This piece carries the right front wheel of a 111 kg robot cart, holding the wheel's fixed axle from its inboard end only; 100 a year are needed. Measured from the axis of the corner post at the frame's flat underside, the axle lies 87 mm down and 54 mm back, with the tyre (130 x 42 mm) centred 15 mm inboard and the washer at the axle's shoulder bearing 55 mm inboard; the shank is 16.8 mm across with two level flats 13 mm apart, and a 6.5 mm lead with a 27 mm plug leaves its end. The post has an M8 thread in its end, the rails running back and inboard from it have 6.2 mm slots for M5 nuts along their undersides, thin leads come down in front of the inboard rail, 25 mm inboard of the post's axis, and pass back under it, a plastic bottom cap that wraps the corner from the rails' outer faces, 10 mm from the post's axis, must slide down past the piece, and the wheel brings 292 N at rest and 15 N m at peak and must keep its toe within 0.3°.

The wheel stands beside its support, so the upright web is bent by 292 N x 42.5 mm = 12.4 N m. In 5 mm S355, 56 mm wide just above the axle's washers, that is 53 MPa, which leaves a factor of six for bumps. The flange turns outward over the tyre, and reaches the post and both rails.

The axle's hole has flats 13.2 mm apart. The peak torque puts 2.1 kN on them, about 95 MPa on average. A 7 mm slot runs from the hole to the rear edge, so the wheel comes off with its lead and plug on.

One M8 and three M5 screws hold the flange. Two reamed holes take 6 mm dowels, 44 apart, that stand in the rail's 6.2 mm slot: 0.2 / 44 is 0.26° of toe. A 7 mm slot in the flange passes the thin leads. Laser cutting and one bend give the shape, and the dowel holes are then reamed. These holes, the axle's hole and the faces under its washers are masked for the powder coating: some 0.07 mm a side would spoil the dowels' press fit and take most of the 0.2 mm of play at the axle's flats.

The part in CadQuery (millimetres):

```python
"""Right bracket."""

import math
import cadquery as cq

POST = 40
LONG = 600
SHORT = 350
PX, PY = (LONG + POST) / 2, (SHORT + POST) / 2
UNDER = 152
CLEAR = {2.5: 2.9, 3: 3.4, 4: 4.5, 5: 5.5, 6: 6.6, 8: 9}
WAY_AT, WAY_W, WAY_REACH = 25, 7, 27  # cable way through the plate under a bottom cap
AXLE_X = -266
TYRE_D = 130
SHANK_D, AXLE_FLATS, SHANK_PLAY = 16.8, 13, 0.2  # the flats of a plain shank bear the peak torque in the bracket at 190 MPa
PLATE_T, PLATE_BEND, PLATE_R = 5, 7.5, 4
PLATE_X, PLATE_Y = PX + 9.5, PY + 9.5  # within the rails, so that a bottom cap slides down past the plates
WEB_Y, WEB_R, WEB_NOSE = 135, 23, 327
BRACKET_SCREWS = [(PX, 160.5), (284, PY), (262, PY)]
BRACKET_PINS = [(295, PY), (251, PY)]
PIN_D = 6
PIN_PRESS = 0.02
LEAD_SLOT = 7  # a wheel comes off with its lead and plug on; nut and washer stay on the lead

FRONT = PX - PLATE_X
LENGTH = PLATE_X + AXLE_X + WEB_R
FACE, OUTER = WEB_Y - PY, PLATE_T + PLATE_BEND
ROOT = FACE + OUTER


def corner_xy(points):
    return [(PX - a, b - PY) for a, b in points]


def bracket_flange():
    return (
        cq.Workplane("XY", origin=(FRONT, ROOT, -PLATE_T))
        .box(LENGTH, PLATE_Y - PY - ROOT, PLATE_T, centered=False)
        .edges("|Z and >Y")
        .fillet(PLATE_R)
        .faces(">Z")
        .workplane(origin=(0, 0, 0))
        .hole(CLEAR[8])
        .pushPoints(corner_xy(BRACKET_SCREWS))
        .hole(CLEAR[5])
        .pushPoints(corner_xy(BRACKET_PINS))
        .hole(PIN_D - PIN_PRESS)
        .pushPoints([(0, -WAY_AT)])
        .slot2D(2 * WAY_REACH, WAY_W)
        .cutThruAll()
    )


def bracket_web():
    """Seen from the left, with y up from the frame's underside."""
    ax, ay = AXLE_X + PX, TYRE_D / 2 - UNDER
    top = -OUTER
    nx, ny = PX - WEB_NOSE, top - 4
    angle = math.atan2(ny - ay, nx - ax) + math.acos(WEB_R / math.hypot(nx - ax, ny - ay))
    touch = (ax + WEB_R * math.cos(angle), ay + WEB_R * math.sin(angle))
    web = (
        cq.Workplane("XZ", origin=(0, FACE, 0))
        .moveTo(ax + WEB_R, ay)
        .lineTo(ax + WEB_R, top)
        .lineTo(FRONT, top)
        .lineTo(nx, ny)
        .lineTo(*touch)
        .threePointArc((ax, ay - WEB_R), (ax + WEB_R, ay))
        .close()
        .extrude(-PLATE_T)
    )
    axle = (ax, FACE, ay)
    flats = (
        cq.Workplane("XZ", origin=axle)
        .rect(2 * SHANK_D, AXLE_FLATS + SHANK_PLAY)
        .extrude(-PLATE_T)
    )
    shank = (
        cq.Workplane("XZ", origin=axle)
        .circle((SHANK_D + SHANK_PLAY) / 2)
        .extrude(-PLATE_T)
        .intersect(flats)
    )
    lead = (
        cq.Workplane("XZ", origin=axle)
        .center(WEB_R, 0)
        .rect(2 * WEB_R, LEAD_SLOT)
        .extrude(-PLATE_T)
    )
    return web.cut(shank).cut(lead)


def bracket_bend():
    s = math.sqrt(0.5)
    return (
        cq.Workplane("YZ", origin=(FRONT, ROOT, -OUTER))
        .moveTo(0, OUTER)
        .threePointArc((-OUTER * s, OUTER * s), (-OUTER, 0))
        .lineTo(-PLATE_BEND, 0)
        .threePointArc((-PLATE_BEND * s, PLATE_BEND * s), (0, PLATE_BEND))
        .close()
        .extrude(LENGTH)
    )


result = bracket_flange().union(bracket_bend()).union(bracket_web())
```
